- Carries a turbocharger's shaft radially at 170,000 rpm and damps its vibration.
- Datum: the shoulder at the turbine end of the housing's bore. The bore is 14.00 mm across and 32.5 mm long; a thrust collar turns at 32.97 mm.
- Shaft: 7.97 mm along the whole length.
- Oil: engine oil at 2 to 5 bar from a 4 mm hole in the side of the bore, at 21 mm. It must also cool the bearing, whose turbine end runs hot.
- A fixed 3 mm dowel enters from the opposite side at 18 mm and reaches in to radius 4.6. The bearing must not turn, but must be free to float sideways.
- 20,000 a year at low cost.

A plain sleeve of phosphor bronze costs less than ball bearings and lets one oil supply carry, damp and cool. It is 32.5 mm long with a 6.5 mm land at each end, so the lands' centres stand 26 mm apart.

The bore is 8.00 mm, for 0.03 mm of clearance on the shaft. The outside is 13.92 mm, for 0.08 mm of clearance in the housing, and the film there, 0.04 mm thick all round, damps. Bore and outside are cut in one chucking to keep them concentric.

Between the lands the outside is cut 1 mm deep, as a gallery for the oil. Four 2.5 mm holes lead it into an 8.8 mm relief inside. From there it flows out through both lands, along four grooves about 0.3 mm deep. The corners of a 6.1 mm square broach cut all four in one pass; they flush the film with cool oil. A 3.2 mm hole on one side takes the dowel with play.

The part in CadQuery (millimetres):

```python
"""Journal bearing."""

import cadquery as cq

EDGE = 0.3
DRAIN_Z = 13
SHOULDER_Z = -5
JOURNAL_D = 8
BEARING_D, BEARING_L, BEARING_LAND, BEARING_WAIST, BEARING_RELIEF, BEARING_HOLE, BEARING_HOLES = 14, 32.5, 6.5, 1, 8.8, 2.5, (8.5, 24)
OUTER_FILM = 0.08
BEARING_PIN_HOLE = 3.2
BEARING_BROACH = 6.1  # a square whose corners cut four grooves along each land, which flush the inner film with cool oil

r = (BEARING_D - OUTER_FILM) / 2
end = [
    (BEARING_RELIEF / 2, BEARING_LAND),
    (JOURNAL_D / 2, BEARING_LAND),
    (JOURNAL_D / 2, EDGE),
    (JOURNAL_D / 2 + EDGE, 0),
    (r - 0.5, 0),
    (r, 0.5),
    (r, BEARING_LAND),
    (r - BEARING_WAIST, BEARING_LAND),
]
part = (
    cq.Workplane("XZ")
    .polyline(end + [(x, BEARING_L - z) for x, z in end[::-1]])
    .close()
    .revolve(360, (0, 0, 0), (0, 1, 0))
)

holes = (
    cq.Workplane("XZ")
    .pushPoints([(0, z) for z in BEARING_HOLES])
    .circle(BEARING_HOLE / 2)
    .extrude(r, both=True)
)
pin_hole = cq.Workplane("XZ").center(0, DRAIN_Z - SHOULDER_Z).circle(BEARING_PIN_HOLE / 2).extrude(r)
broach = cq.Workplane("XY").rect(BEARING_BROACH, BEARING_BROACH).extrude(BEARING_L)

result = part.cut(holes).cut(pin_hole).cut(broach)
```
